Two air cylinders that tilt a 300 kg roll push up on a cross beam at the front of a manipulator's post, and this piece passes their thrust up into the post's top flange. The beam's top face lies 100 mm below the flange's underside and reaches 45 mm forward from the post's front face; the flange reaches 47 mm. Together the cylinders push with up to 12.6 kN, 125 mm in front of the post. Flange screws 31.5 mm to each side of the middle must stay open to a driver that needs a 20 mm way from below. Sixty a year are needed.

The thrust is central and the screws leave 43 mm between the two driver ways, so one upright plate in the middle does the job.

It is 15.88 mm thick, which keeps more than 13 mm free to each driver way. Its 45 mm depth matches the beam and stops 2 mm inside the flange's rim. The direct stress is 12.6 kN / (45 × 15.88) = 18 MPa.

The thrust also acts well forward of the plate and tries to turn it. On its own the plate would bend hard, so its whole 100 mm back edge lies against the post and is welded there; post and plate then bend as one section.

The outline is a plain rectangle, laser-cut from S355. It needs no holes, and all four corners stay square to meet flange, post and beam.

The model, in build123d:

```python
"""Beam web. Takes the tilt cylinders' thrust from the cross beam up into the flange.

X runs forward from the post's middle, 30 mm behind its front face, and Y runs up from the flange's underside.
"""

from build123d import *

T16 = 15.88
POST_X = 60
POST_TOP = 800
BEAM_W = 45
BEAM_H = 30
BEAM_Z = 685


def outline(*points, plane=Plane.XY):
    """A polygon through (x, y), with a third number where a corner is rounded."""
    with BuildSketch(plane) as sketch:
        Polygon(*[p[:2] for p in points], align=None)
        for p in points:
            if len(p) > 2:
                fillet(sketch.vertices().sort_by_distance((p[0], p[1], 0))[0], p[2])
    face = sketch.sketch.face()
    return face if face.normal_at().dot(plane.z_dir) > 0 else -face


def rib(t, *points):
    with BuildPart() as part:
        extrude(outline(*points), t)
    return part.part


front, foot = POST_X / 2, BEAM_Z + BEAM_H / 2 - POST_TOP

result = rib(T16, (front, 0), (front, foot), (front + BEAM_W, foot), (front + BEAM_W, 0))
```
